A palletizing robot stands on a column bolted to a 25 mm steel deck. This part stiffens the deck from below, across its 800 mm width.

Requirements, with x measured from the column's axis along the deck:
- Carry the column's peak tilting moment of 1,530 N m across the deck.
- The deck's underside is 125 mm above the floor. Keep 35 mm of floor clearance.
- Lifting forks pass on both sides. Stay between x = -172 and x = 185 mm.
- Screw threads open through the deck at x = ±140 mm. Nothing may touch them.
- A 6 mm plate closes each end and must not stand out past the deck's edge.
- Indoor use, wet floor cleaning.
- 300 a year.

The deck needs depth under the column, but the floor leaves only 90 mm. I use an open channel, 290 mm wide and 82 mm deep, with its flanges up against the deck. Once welded there, the two form a closed box.

Taken alone, the 6 mm section has a modulus of about 22,000 mm³ at the flange edges. The full 1,530 N m then gives about 70 MPa, well inside S235, and the deck lowers it further.

The flanges stand at x = -125 and x = 165 mm. One row of screw threads falls outside the channel and the other inside, so neither is touched and both forks keep their room. At 784 mm long it leaves space for the two end plates.

Laser cutting and two bends make it from one blank, with no long seams along its corners. The inside radius is 9 mm, one and a half thicknesses. Powder coat protects it from floor water.

The part in CadQuery (millimetres):

```python
"""Cross channel, centred on x = 0. The column's axis is at x = -20 here, and at 220 in CHANNEL_X."""

import cadquery as cq

DECK_W = 800
UNDER_H, UNDER_T = 82, 6
CHANNEL_X = (95, 385)


def channel(width, flange, t, length):
    """A U that lies on its back."""
    inside = 1.5 * t
    return (
        cq.Workplane("XZ")
        .polyline([
            (-width / 2, flange), (-width / 2, 0), (width / 2, 0), (width / 2, flange),
            (width / 2 - t, flange), (width / 2 - t, t), (-width / 2 + t, t), (-width / 2 + t, flange),
        ])
        .close()
        .extrude(length / 2, both=True)
        .edges("|Y").edges(">>Z[1]").fillet(inside)
        .edges("|Y").edges("<Z").fillet(inside + t)
    )


result = channel(CHANNEL_X[1] - CHANNEL_X[0], UNDER_H, UNDER_T, DECK_W - 2 * UNDER_T - 4)
```
